A transfer cart for 10 t stands on two box girders, each with two upright webs. This part closes a girder from below between its webs and carries the tension of bending.

- The webs are 10 mm plate in weldable mild steel, with 120 mm between their inner faces.
- Datum: the girder's mid-length, at the webs' lower edge. The edge is level to 520 mm each way, then falls 100 mm over the next 330 mm.
- Cross walls stand at 790 mm each way; the part ends there.
- Pull along the part: up to 67 kN near mid-length, where the webs have openings, from a girder moment of 31 kN m.
- The part must stay above the webs' edge, so that they meet any obstacle first.
- Indoor use, painted with the girder.
- 240 a year.

The flange has to follow an edge that runs level and then slopes by atan(100/330) = 17 degrees at both ends. One strip of S235, laser cut and bent twice, does this without a cross seam in the tension member. The bends have an inside radius of 15 mm, which suits 10 mm plate.

The strip is 120 mm wide, to fit between the webs, and 10 mm thick like them, so one plate stock serves both. The stress is 67,000 / (120 x 10) = 56 MPa, a quarter of the yield. At each bend the pull tries to straighten the strip; the long welds to both webs hold it.

It is set about 12 mm above the webs' edge. That leaves a corner on each side for a fillet weld from below, and keeps that weld above the edge. The ends stop at the middle of the cross walls, 790 mm from the centre.

CAD program (OpenSCAD, mm):

```openscad
// Bottom flange.
//
// X runs along the girder from its mid-length. Z = 0 is the underside of the level part, 12 mm above the webs' lower edge.

$fn = 96;

LENGTH = 3000;
PLATE = 10;
INSIDE = LENGTH / 2 - PLATE;  // the end plates' inner faces
END_LOW = 180;
GIRDER_OUT = 940;
GIRDER_IN = 800;
GIRDER_GAP = GIRDER_OUT - GIRDER_IN - 2 * PLATE;
WAIST_Y = 520;
WAIST_Z = 190;
BELLY_FROM = 850;
BELLY_TO = 1150;
BELLY_Z = 90;
FLANGE_BEND = 15;
POCKET_L = 410;  // room for the outer bearing housing in the girder
CASTER_POCKET_Y = [-1370, -795];  // the casters swing through the inner webs here
DRIVE_Y = 1000;

BEND_STEPS = 8;  // facets in each bend

function unit(v) = v / norm(v);
function left(v) = [-v.y, v.x];

// One side of a bent strip: s = 1 is left of its middle line, s = -1 is right.
function strip_side(line, t, bend, s) =
    let (last = len(line) - 1,
         ways = [for (k = [0 : last - 1]) unit(line[k + 1] - line[k])])
    [for (k = [0 : last])
        let (a = ways[max(k - 1, 0)],
             b = ways[min(k, last - 1)],
             turn = cross(a, b),
             r = sign(turn) * (bend + t / 2),
             centre = line[k] + r * (left(a) + left(b)) / (1 + a * b),
             heading = atan2(a.y, a.x))
        for (i = [0 : turn == 0 ? 0 : BEND_STEPS])
            let (h = heading + asin(turn) * i / BEND_STEPS)
            centre + (s * t / 2 - r) * [-sin(h), cos(h)]];

// The section of a strip t thick, bent at each corner of its middle line with the inside radius bend.
module strip(middle, t, bend) {
    upper = strip_side(middle, t, bend, 1);
    lower = strip_side(middle, t, bend, -1);
    polygon(concat(lower, [for (i = [len(upper) - 1 : -1 : 0]) upper[i]]));
}

GIRDER_EDGE = [[-INSIDE, END_LOW], [-BELLY_TO, BELLY_Z], [-BELLY_FROM, BELLY_Z], [-WAIST_Y, WAIST_Z],
               [WAIST_Y, WAIST_Z], [BELLY_FROM, BELLY_Z], [BELLY_TO, BELLY_Z], [INSIDE, END_LOW]];
POCKET_WALL_Y = [for (s = [-1, 1]) DRIVE_Y + s * (POCKET_L + PLATE) / 2];
BELLY_WALL_Y = concat(POCKET_WALL_Y, [CASTER_POCKET_Y[1] + PLATE / 2]);

// Height of the webs' lower edge.
function edge_z(y) = lookup(y, GIRDER_EDGE);

FLANGE_LINE = [for (y = [BELLY_WALL_Y[2], -WAIST_Y, WAIST_Y, BELLY_WALL_Y[0]])
    [y, edge_z(y) - WAIST_Z + PLATE / 2]];

rotate([90, 0, 0])
    linear_extrude(height = GIRDER_GAP, center = true)
        strip(FLANGE_LINE, PLATE, FLANGE_BEND);
```
